- Drives the tilt axis of a milling head from a motor beside it, at 5:1.
- Mating wheel: 75 teeth, module 2.5, 20° pressure angle, 7° right-hand helix, profile shift -0.3. Centre distance 113.34 mm.
- The wheel is split into two halves, sprung against each other to remove backlash. With their gap they span 25 mm along the axis.
- Rotor: its hub begins 2 mm beyond the wheel's outer face, with a 25 mm bore, 16 mm long, and 116 mm outside diameter. It is steel and can take a keyway. Its bearings lie beyond, so the teeth overhang.
- Torque: 50 Nm lasting, 96 Nm peak, reversing constantly.
- Greased, in a closed arm.
- 12 a year.

A ratio of 5:1 to 75 teeth gives 15. So few teeth would be undercut at the root, so I shift the profile by +0.3, which also matches the wheel's -0.3 and keeps the centre distance. The helix is 7° left-hand. The teeth are 25 mm wide, to meet both halves of the wheel.

The root circle is only 33 mm across, too small to bore for a 25 mm shaft. Pinion and shaft are therefore one piece, turned from bar, with a short 30 mm collar against the hub.

The seat is 25.05 mm for a press fit. At about 200 MPa and a friction of 0.12 it holds some 330 Nm on the area that the keyseat leaves, over three times the peak. An 8 x 7 x 14 key backs it up.

Peak tooth force is 96 / 0.0189 = 5.1 kN, always reversing, with the wheel's preload on top. That calls for 16MnCr5, hobbed and case hardened, with the seat ground afterwards.

CAD program (CadQuery, mm):

```python
"""Tilt pinion. z runs along its axis toward the rotor: the wheel's faces lie at z = 122 and 147, and the rotor's hub begins at 149."""

import math
import cadquery as cq

HUB_GRIP = 0.05
LEDGE_AT = 148
MODULE, HELIX, TEETH, SHIFT, BACKLASH = 2.5, 7, 15, 0.3, 0.15
WHEEL_AT = 122
PINION_AT, PINION_W, PINION_SHAFT, KEY = 122, 25, 25, (8, 7, 14)                # DIN 6885 A


def helical_teeth(count, shift, hand, start, end):
    """An involute wheel; one tooth points along +x at z = WHEEL_AT."""
    helix = math.radians(HELIX)
    r = MODULE * count / 2 / math.cos(helix)
    angle = math.atan(math.tan(math.radians(20)) / math.cos(helix))
    base, tip, root = r * math.cos(angle), r + (1 + shift) * MODULE, r - (1.25 - shift) * MODULE
    involute = lambda a: math.tan(a) - a
    half = lambda k: (math.pi / 2 + 2 * shift * math.tan(math.radians(20))) / count - BACKLASH / (2 * r) + involute(angle) - involute(math.acos(min(base / k, 1)))
    radii = [max(base, root) + (tip - max(base, root)) * (k / 4) ** 1.5 for k in range(5)]
    twist = lambda z: hand * (z - WHEEL_AT) * math.tan(helix) / r

    def section(z):
        polar = lambda k, a: cq.Vector(k * math.cos(a + twist(z)), k * math.sin(a + twist(z)), z)
        edges = []
        for tooth in range(count):
            a, b = 2 * math.pi * tooth / count, 2 * math.pi * (tooth + 1) / count
            rise, fall = [polar(k, a - half(k)) for k in radii], [polar(k, a + half(k)) for k in radii[::-1]]
            gap = [fall[-1], *([polar(root, a + half(root)), polar(root, b - half(root))] if base > root else []), polar(radii[0], b - half(radii[0]))]
            edges += [cq.Edge.makeSpline(rise), cq.Edge.makeLine(rise[-1], fall[0]), cq.Edge.makeSpline(fall)]
            edges += [cq.Edge.makeLine(p, q) for p, q in zip(gap, gap[1:])]
        return cq.Wire.assembleEdges(edges)

    layers = math.ceil(abs(twist(end) - twist(start)) / 0.07)
    return cq.Solid.makeLoft([section(start + (end - start) * k / layers) for k in range(layers + 1)], True)


BELL_AT = LEDGE_AT + 1
BELL_FLOOR = LEDGE_AT + 17
PINION_SEAT = PINION_SHAFT + HUB_GRIP
# corners (diameter, z)
PINION_BLANK = [(0, PINION_AT), (30, PINION_AT), (30, BELL_AT), (PINION_SEAT, BELL_AT),
                (PINION_SEAT, BELL_FLOOR + 0.5), (PINION_SHAFT - 1, BELL_FLOOR + 1.5), (0, BELL_FLOOR + 1.5)]
KEY_AT = (BELL_AT + BELL_FLOOR) / 2
KEYSEAT_FLOOR = PINION_SHAFT / 2 - 4


def make_tilt_pinion():
    teeth = helical_teeth(TEETH, SHIFT, -1, PINION_AT, PINION_AT + PINION_W)
    keyseat = (
        cq.Workplane("YZ", origin=(KEYSEAT_FLOOR, 0, KEY_AT))
        .slot2D(KEY[2], KEY[0], 90)
        .extrude(PINION_SHAFT - KEYSEAT_FLOOR)
    )
    return (
        cq.Workplane("XZ")
        .polyline([(d / 2, z) for d, z in PINION_BLANK])
        .close()
        .revolve(360, (0, 0, 0), (0, 1, 0))
        .union(cq.Workplane(obj=teeth))
        .cut(keyseat)
    )


result = make_tilt_pinion()
```
